The only face of a car door lock that the driver sees, besides the nose round it, is this cover on the turning core. It guides the key to the keyway and keeps a small sprung shutter in place behind it.

- Core's head: 16.4 mm across, with two flats 15.2 mm apart at the ends of the keyway. It is 1.8 mm thick, with a 14.2 mm neck behind it. Front edge radius 0.8 mm, rear 0.4.
- The cover must not turn on the head or come off.
- Housing: a 19.5 mm mouth round the head, and a fixed bead 0.7 mm behind it. The core turns freely in both.
- Key: 8 x 3 mm blade, in the centre, its width running from flat to flat.
- The shutter presses lightly on the inside.
- Road salt, car washes, scratching keys.
- 200,000 a year.

Salt and scratches call for stainless steel, and 304 draws well. A 0.4 mm sheet is blanked, drawn to a shallow cup and pierced.

The cup follows the head, flats included, so the flats stop it turning and keep the opening in line with the keyway. The inside bend is 0.8 mm, twice the sheet, which also matches the head's front edge. Outside it measures 17.2 mm, leaving more than 1 mm to the mouth.

The opening is 8.4 x 3.4 mm, 0.2 mm clear of the blade all round. It is pierced after drawing, so that the draw can't distort it.

Once the cap is on, its rim is rolled behind the head to a 15 mm opening. That hooks 0.7 mm behind the round sides. The rolled sheet takes 0.4 mm of the 0.7 mm space there, so the cap turns clear of the bead.

The model, in OpenSCAD:

```openscad
// Cap. Its key face lies on z = 0; the rim is drawn as rolled.

$fn = 96;

FACE_X = 41.8;
FACE_R = 8.2;
CRIMP_X = 40;
FLAT_Y = 7.6;
CORNER_R = 2;
CAP_T = 0.4;
CAP_BEND = 0.8;
CAP_RIM_R = 7.5;
OPENING = [8.4, 3.4];

face = CAP_T;
eps = 0.01;

// The outline of the head, its corners rounded by r.
module outline(r) {
    offset(r = r)
        intersection() {
            circle(r = FACE_R - CORNER_R);
            // Two flats keep the cap's opening in line with the keyway.
            square([2 * (FLAT_Y - CORNER_R), 3 * FACE_R], center = true);
        }
}

// The front of the core's head, from the plane of its face inward; grown by the sheet, the outside of the cap.
module button(face, grow = 0) {
    depth = FACE_X - CRIMP_X + 2 * grow;
    corner = CORNER_R + grow;
    bend = CAP_BEND + grow;
    back = CAP_T + grow;

    translate([0, 0, face - grow])
        hull()
            for (a = [0 : 360 / $fn : 90]) {
                // Rounded edge of the face
                translate([0, 0, bend * (1 - cos(a))])
                    linear_extrude(height = eps)
                        outline(corner - bend * (1 - sin(a)));
                // Rounded edge of the back
                translate([0, 0, depth - back * (1 - cos(a)) - eps])
                    linear_extrude(height = eps)
                        outline(corner - back * (1 - sin(a)));
            }
}

module rim() {
    translate([0, 0, face + CAP_BEND])
        cylinder(r = CAP_RIM_R, h = FACE_X - CRIMP_X);
}

module opening() {
    translate([0, 0, -eps])
        linear_extrude(height = CAP_T + 2 * eps)
            offset(r = CAP_T)
                offset(delta = -CAP_T)
                    square(OPENING, center = true);
}

module cap() {
    difference() {
        button(face, CAP_T);
        button(face);
        rim();
        opening();
    }
}

cap();
```
